Design the barrel of a double-acting air cylinder for 5.5 bar, closed at one end and at most 90 mm across. Heights count from its open mouth.

An end plate fills the mouth: 72.9 mm in diameter up to 13.8 mm, then 64.9 mm up to 19.9 mm. Its O-ring, centred at 17.3 mm, is 65.8 mm across in its groove before it is squeezed. Four M6 screws enter the plate radially at 8 mm.

The piston is for a 63 mm bore. Its O-ring is 64 mm across when free and runs between 35.6 and 69 mm; its guide ring comes down to 28.2 mm and the piston itself to 26.6 mm. At the other end its 30 mm hub, hollowed to 22 mm for the rod's nut, stops against the closed end, at 78 mm, with 1,650 N. The barrel is pushed on over the fitted piston. Two hose adapters, with M5 threads 5 mm long and 9 mm collars, go on one side, between the screws. Neither O-ring may be cut by a hole. Annual quantity 400, for 100,000 cycles each.

The O-rings decide the bore. It steps from 73 to 65 to 63 mm, with 20° lead-ins at both steps. The end plate's ring passes the screw holes in the 73 mm part, and the piston's ring passes the lower port in the 65 mm part, both without squeeze. The full 63 mm begins at 28 mm, just before the guide ring's lowest point.

The ports stand at 22.5 and 74.5 mm. The lower opens between end plate and piston, the upper beyond the piston's O-ring.

I turn the barrel from 6061-T6 and anodise it, which gives the bore a hard skin. At 78 mm outside, the wall is 2.5 mm at the mouth and at least 6 mm at the ports' flat seats, enough for the 5 mm threads.

The closed end is 4 mm thick. The hub's push bends it to about 3 × 1,650 / (2π × 4²) × (1 − (13 / 31.5)²) = 41 MPa.

The part in build123d (millimetres):

```python
"""Cylinder. Its bore narrows in steps, so that no O-ring is squeezed while it passes a cross hole.
The solid's open mouth lies on z = 0; heights named Y count from a point 307.5 mm below the mouth."""

from math import cos, radians, sin, tan
from build123d import *

EDGE_BREAK = 0.5
M6_CLEAR = 6.6
PIPE_TOP_Y = 307
CYL_D, CYL_Y, CYL_L = 78, PIPE_TOP_Y + 0.5, 82
CYL_BORE, CYL_FLOOR, CYL_MOUTH_D, CYL_MOUTH_L, CYL_SEAL_D, CYL_SEAL_END = 63, 4, 73, 14, 65, 25.2
SEAL_LEAD, SEAL_LEAD_ANGLE = 0.7, 20  # lead-in for the O-rings
RADIAL_Y, PORT_YS = 315.5, (330, 382)
PORT_THREAD, PORT_SPOT_D, PORT_SPOT_DEPTH = 5, 10, 0.5


def toward(start, length, angle):
    return start[0] + length * cos(radians(angle)), start[1] + length * sin(radians(angle))


RADIAL_ANGLES = (45, 135, 225, 315)
UP = (Align.CENTER, Align.CENTER, Align.MIN)
CUT = Mode.SUBTRACT


def barrel(d, z0, z1, mode=Mode.ADD):
    """A cylinder along z at each current location."""
    with Locations((0, 0, min(z0, z1))):
        Cylinder(d / 2, abs(z1 - z0), align=UP, mode=mode)


def cross_hole(d, length, start, way):
    with Locations(Plane(start, z_dir=way)):
        barrel(d, 0, length, CUT)


def rim(builder, d, *heights):
    """The round edges of one diameter at the given heights."""
    circles = builder.edges().filter_by(GeomType.CIRCLE)
    return [e for e in circles if abs(2 * e.radius - d) < 0.001 and any(abs(e.arc_center.Z - z) < 0.001 for z in heights)]


slope = tan(radians(SEAL_LEAD_ANGLE))
with BuildPart() as cup:
    barrel(CYL_D, 0, CYL_L)
    barrel(CYL_BORE, 0, CYL_L - CYL_FLOOR, CUT)
    barrel(CYL_MOUTH_D, 0, CYL_MOUTH_L, CUT)
    barrel(CYL_SEAL_D, 0, CYL_SEAL_END, CUT)
    for z, wide, narrow in ((CYL_MOUTH_L, CYL_SEAL_D / 2 + SEAL_LEAD, CYL_SEAL_D / 2), (CYL_SEAL_END, CYL_SEAL_D / 2, CYL_BORE / 2)):
        with Locations((0, 0, z)):
            Cone(wide, narrow, (wide - narrow) / slope, align=UP, mode=CUT)
    chamfer(rim(cup, CYL_D, CYL_L), 1)
    chamfer(rim(cup, CYL_MOUTH_D, 0) + rim(cup, CYL_D, 0), EDGE_BREAK)
    for angle in RADIAL_ANGLES:
        cross_hole(M6_CLEAR, CYL_D, (0, 0, RADIAL_Y - CYL_Y), toward((0, 0), 1, angle))
    for y in PORT_YS:
        cross_hole(PORT_THREAD, CYL_D, (0, 0, y - CYL_Y), (1, 0, 0))
        cross_hole(PORT_SPOT_D, CYL_D, (CYL_D / 2 - PORT_SPOT_DEPTH, 0, y - CYL_Y), (1, 0, 0))

result = cup.part
```
